- Core of a winch drum: 4 mm wire rope winds on it in five layers, about 17 turns each, at 8.9 kN and 187 N m. It also anchors the rope's end.
- Datum: mid-length, on the axis.
- Bearings: bushes with about 36.1 mm bore, from 40.3 to 52.5 mm on both sides.
- Side flanges: 5 mm plate, 36.1 mm bore, inner faces at ±35.4 mm.
- Plus end: a splined driver, 16 teeth, module 1.25, 25°, tips 21.2 mm, reaches in to 36 mm. Its 22.5 mm collar starts at 51.2 mm.
- Minus end: a 17.5 mm gear hub spins freely inside, reaching in to 38 mm.
- Through the middle: a shaft with a 12 mm clip.
- Damp, with some grit.
- 20,000 a year.

Torque over pull gives a rope radius of 187 / 8.9 = 21 mm, so the barrel is 38 mm across. I turn it from S355, which welds to the flanges, and zinc-plate it.

Tight rope squeezes the barrel hard. One layer presses with 8,900 / (19 × 4.16) = 113 MPa. With a 16 mm bore, that makes 274 MPa of hoop stress inside, below the 345 at which S355 bar this thick yields. Five layers wound under load press harder: with the usual factor of 1.75 for more than one layer, it's 198 MPa outside and 480 inside, so the skin of the bore yields. The wall yields right through only at 345 × ln(19 / 8) = 298 MPa, so the barrel still holds, with a factor of 1.5. The spline's relief leaves a thinner wall, but it's only 4 mm long and backed by the flange. A 4 mm wall would see about 600 under one layer alone. The bore still passes the shaft's clip.

The journals are 36 mm, which leaves a shoulder for each flange to sit against. At the plus end the spline is cut blind, so a 22 mm relief lies behind it, and a 23.5 mm mouth takes the driver's collar. At the minus end a 20 mm recess, 17 mm deep, clears the spinning hub.

The rope's end goes into a blind 4.5 mm hole that stops short of the bore. An M5 thread crosses it for a set screw.

CAD program (FreeCAD, mm):

```python
"""Drum barrel."""

import math
import FreeCAD as App
import Part
from FreeCAD import Vector

INNER = 42  # the housings' inner faces from the middle
SUPPORT_T = 5
COLLAR_H = 5.5
BARREL_D = 38
BARREL_BORE = 16
FLANGE_T = 5
FLANGE_OUT = 40.4
FLANGE_IN = FLANGE_OUT - FLANGE_T
JOURNAL_D, JOURNAL_EDGE, DRUM_END = 36, 0.5, INNER + SUPPORT_T + COLLAR_H
HUB_ROOM, SPLINE_RELIEF, SPLINE_MOUTH = (20, 17), (22, 4.15), (23.5, 1.5)  # diameter and length of the recesses in the barrel's bore
ANCHOR_AT, ANCHOR_D, ANCHOR_DEPTH, ANCHOR_R = -25, 4.5, 8.5, 14.3  # blind hole for the rope
ANCHOR_SPOT, SPOT_D, ANCHOR_TAP = 8.5, 6, 9  # spot face and thread for its set screw
MODULE = 1.25
PRESSURE = 25
BACKLASH = 0.08
SPLINE = 16
THICK = 6
CARRIER_AT = SUPPORT_T + COLLAR_H + 0.5
SPLINE_L = 23
STUB_TIP = 0.6
HUB_AT = INNER + CARRIER_AT + THICK - SPLINE_L  # where the spline ends in the drum

ORIGIN = Vector(0, 0, 0)
X, Y, Z = Vector(1, 0, 0), Vector(0, 1, 0), Vector(0, 0, 1)


def polar(r, angle):
    return Vector(r * math.cos(math.radians(angle)), r * math.sin(math.radians(angle)), 0)


def turned(*points):
    """A solid of revolution about z through (radius, z) corners."""
    corners = [Vector(r, 0, z) for r, z in points]
    return Part.Face(Part.makePolygon(corners + corners[:1])).revolve(ORIGIN, Z, 360)


def teeth(count, addendum=MODULE, dedendum=1.25 * MODULE, backlash=BACKLASH):
    """An involute outline with a tooth on +x."""
    pitch = MODULE * count / 2
    base, tip, root = pitch * math.cos(math.radians(PRESSURE)), pitch + addendum, pitch - dedendum
    involute = lambda r: math.sqrt(max(r * r / base ** 2 - 1, 0)) - math.acos(min(base / r, 1))
    half = lambda r: math.degrees((math.pi * MODULE / 2 - backlash) / (2 * pitch) + involute(pitch) - involute(r))
    radii = [root + (tip - root) * k / 5 for k in range(6)]
    edges = []
    for k in range(count):
        at, step = 360 * k / count, 360 / count
        rise = [polar(r, at - half(r)) for r in radii]
        fall = [polar(r, at + half(r)) for r in radii[::-1]]
        rising, falling = Part.BSplineCurve(), Part.BSplineCurve()
        rising.interpolate(rise)
        falling.interpolate(fall)
        edges += [
            rising.toShape(),
            Part.Arc(rise[-1], polar(tip, at), fall[0]).toShape(),
            falling.toShape(),
            Part.Arc(fall[-1], polar(root, at + step / 2), polar(root, at + step - half(root))).toShape(),
        ]
    return Part.Wire(edges)


def spline_hole(count):
    return teeth(count, STUB_TIP + 0.1, 0.8 * MODULE, -BACKLASH / 2)


def drilled(d, depth):
    """A blind hole along +z with the drill's point."""
    return turned((0, 0), (d / 2, 0), (d / 2, depth), (0, depth + 0.3 * d))


def tapped(d, pitch, thread, depth):
    core = (d - pitch) / 2
    return turned((0, 0), (d / 2, 0), (d / 2, thread), (core, thread), (core, depth), (0, depth + 0.6 * core))


journal = JOURNAL_D / 2
end = [(BARREL_D / 2, FLANGE_IN), (journal, FLANGE_IN), (journal, DRUM_END - JOURNAL_EDGE), (journal - JOURNAL_EDGE, DRUM_END), (BARREL_BORE / 2, DRUM_END)]
barrel = turned(*end, *[(r, -z) for r, z in end[::-1]])
for at, (diameter, length) in ((HUB_ROOM[1] - DRUM_END, HUB_ROOM), (HUB_AT, SPLINE_RELIEF), (DRUM_END, SPLINE_MOUTH)):
    barrel = barrel.cut(Part.makeCylinder(diameter / 2, length, Vector(0, 0, at - length)))
spline = Part.Face(spline_hole(SPLINE)).extrude(Vector(0, 0, DRUM_END - HUB_AT))
barrel = barrel.cut(spline.translated(Vector(0, 0, HUB_AT)))

anchor = drilled(ANCHOR_D, ANCHOR_DEPTH).rotated(ORIGIN, X, 90).translated(Vector(0, BARREL_D / 2, ANCHOR_AT))
screw_at = Vector(ANCHOR_SPOT, ANCHOR_R, ANCHOR_AT)
spot = Part.makeCylinder(SPOT_D / 2, BARREL_D, screw_at, X)
thread = tapped(5, 0.8, ANCHOR_TAP, ANCHOR_TAP + 1.5).rotated(ORIGIN, Y, -90).translated(screw_at)
barrel = barrel.cut(anchor).cut(spot).cut(thread)

result = barrel.removeSplitter()
Part.show(result)
```
